A robot's gripper has two long tubes, held by clamps in front of a mounting plate. The tubes must stand off from the plate to leave room for hoses. This part fills the distance under one clamp.

- Distance from the plate's face to the clamp's foot: 58 mm, parallel.
- Clamp foot: 50 x 100 mm, with two 9 mm holes, 78 mm apart along the long side and centred.
- The plate has M8 threads in line with these holes. Its edges are 50 mm from the holes' line one way, and 60 mm from their middle the other way.
- Pull away from the plate: up to 600 N, with the arm accelerating.
- The gripper's weight counts against the payload.
- Four per gripper, 160 a year, used indoors.

Only the 58 mm height and two holes matter, so a plain block is enough. It is sawn from 100 x 50 mm aluminium flat bar. The bar gives the clamp's footprint without further work, and the saw cut sets the height. After drilling in a jig it is tumbled and anodised.

Two 9 mm holes, 78 mm apart, let long M8 screws pass from the clamp into the plate. The block is therefore squeezed and never has to carry tension itself. Its face is 50 x 100 mm less the holes, 4,873 mm², so 600 N changes the pressure by only 0.12 MPa. Steel would be nearly three times as heavy for no gain.

CAD program (OpenSCAD, mm):

```openscad
// Clamp riser.

$fn = 96;

CLEAR = 9;  // M8 screw (clearance)
GRIPPER_THICK = 20;
GRIPPER_RECESS = 3;
BOOM_Y = -115;
BOOM_CLAMP = [50, 80, 100];
CLAMP_SCREWS = 78;
CLAMP_FACE = BOOM_CLAMP[1] / 2;
RISER_HEIGHT = -BOOM_Y - CLAMP_FACE - GRIPPER_THICK + GRIPPER_RECESS;
eps = 0.01;

module riser_holes() {
    for (s = [-1, 1])
        translate([0, -eps, s * CLAMP_SCREWS / 2])
            rotate([-90, 0, 0])
                cylinder(d = CLEAR, h = RISER_HEIGHT + 2 * eps);
}

module clamp_riser() {
    length = BOOM_CLAMP[0];
    width = BOOM_CLAMP[2];
    difference() {
        translate([-length / 2, 0, -width / 2])
            cube([length, RISER_HEIGHT, width]);
        riser_holes();
    }
}

clamp_riser();
```
